A mower's sheet steel hood has three cooling vents along its middle. They need a screen behind them that lets air through and keeps twigs out.

- The hood's inner face is an arc of 748.5 mm radius. Measure along it, rearward from the arc's front end, and across from the hood's middle.
- Vents: 15 to 58 mm (72 wide), 107 to 151 mm (96 wide), 201 to 244 mm (118 wide).
- Neighbouring screens begin 74 mm to each side of the middle.
- Stop anything 5 mm thick or more. At least 30% of the area behind each vent should be open.
- It is seen from outside and wiped by hand, so no burrs on that face.
- Rain, dust and engine vibration.
- 600 a year.

One strip behind all three vents saves handling three small screens. It is 142 mm wide and 272 mm long, so it overlaps the widest vent by 12 mm a side and stays 3 mm from its neighbours.

The holes are diamonds, 5.4 × 4.2 mm, in staggered rows on a 9 × 7 mm cell. Two diamonds fall in each cell, so 2 × 11.3 / 63 = 36% is open. The largest ball that passes is 3.3 mm. About 2.2 mm of steel remains between holes.

Holes are pierced only at the vents, running at most 3 mm past their straight sides and about 5 mm past their rounded corners. The plain sheet between and around them gives sound places for spot welds.

The material is 0.6 mm DC01, which follows the hood's curve easily. A turret punch makes the holes with one small tool, working from the visible face so that the burrs lie inside. The strip is then brushed, rolled to the arc, welded in and powder coated with the hood.

The part in CadQuery (millimetres):

```python
"""Middle mesh, placed as in the mower: x runs across from the hood's middle, y level to the rear, z up.

The front end of the hood's inner arc lies at y = -454.9, z = 446.2; vents and strip are given by y on the outer face, where that end lies at y = -455.8, not along the arc.
"""

import math
import cadquery as cq

COVER_T = 1.5
FRONT = -465
TOP = 580
HOOD_REAR, HOOD_BROW, HOOD_NOSE, HOOD_R = (-79, TOP), (-291, 562), (FRONT, 441), 750
MIDDLE_VENTS = [(59, -236, -277), (48, -324, -364), (36, -407, -443)]  # half width, from, to
MESH_T = 0.6
MIDDLE_MESH = (-71, 71, -206, -453)
MESH_CELL, MESH_HOLE = (9, 7), (5.4, 4.2)  # diamonds, across and along


def blend(before, corner, after, r):
    """Centre of the arc that rounds a corner."""
    p = cq.Vector(*corner)
    a, b = (cq.Vector(*before) - p).normalized(), (cq.Vector(*after) - p).normalized()
    half, inward = math.acos(a.dot(b)) / 2, (a + b).normalized()
    return p + inward * (r / math.sin(half))


HOOD_CENTRE = blend(HOOD_REAR, HOOD_BROW, HOOD_NOSE, HOOD_R)


def hood_angle(y):
    return math.asin((HOOD_CENTRE.x - y) / HOOD_R)


def hood_point(angle, r):
    """(y, z) on the hood's curve at that angle from the vertical."""
    return HOOD_CENTRE.x - r * math.sin(angle), HOOD_CENTRE.y + r * math.cos(angle)


def hood_plane(angle, r, x=0):
    """The plane that touches the hood's curve at that angle from the vertical; its y runs up the hood."""
    return cq.Plane((x, *hood_point(angle, r)), (1, 0, 0), (0, -math.sin(angle), math.cos(angle)))


def mesh_rows():
    """(angle, first x, count) of each row of diamonds behind each vent."""
    rows, step = [], MESH_CELL[1] / 2 / HOOD_R
    for x, a, b in MIDDLE_VENTS:
        for row in range(math.ceil(hood_angle(a) / step), math.floor(hood_angle(b) / step) + 1):
            shift = row % 2 / 2
            first, last = math.ceil((-x - 1) / MESH_CELL[0] - shift), math.floor((x + 1) / MESH_CELL[0] - shift)
            rows.append((row * step, (first + shift) * MESH_CELL[0], last - first + 1))
    return rows


def mesh_strip(x0, x1, y0, y1):
    """Lies under the hood's skin."""
    r, first, last = HOOD_R - COVER_T, hood_angle(y0), hood_angle(y1)
    middle = (first + last) / 2
    w, h = MESH_HOLE[0] / 2, MESH_HOLE[1] / 2
    punch = cq.Workplane("XY").polyline([(w, 0), (0, h), (-w, 0), (0, -h)]).close().extrude(-2).val()
    punches = [punch.moved(cq.Location(hood_plane(angle, r + 0.5, x + k * MESH_CELL[0])))
               for angle, x, count in mesh_rows() for k in range(count)]
    return (
        cq.Workplane("YZ", origin=(x0, 0, 0))
        .moveTo(*hood_point(first, r))
        .threePointArc(hood_point(middle, r), hood_point(last, r))
        .lineTo(*hood_point(last, r - MESH_T))
        .threePointArc(hood_point(middle, r - MESH_T), hood_point(first, r - MESH_T))
        .close()
        .extrude(x1 - x0)
        .cut(cq.Workplane(obj=cq.Compound.makeCompound(punches)), clean=False)
    )


result = mesh_strip(*MIDDLE_MESH)
```
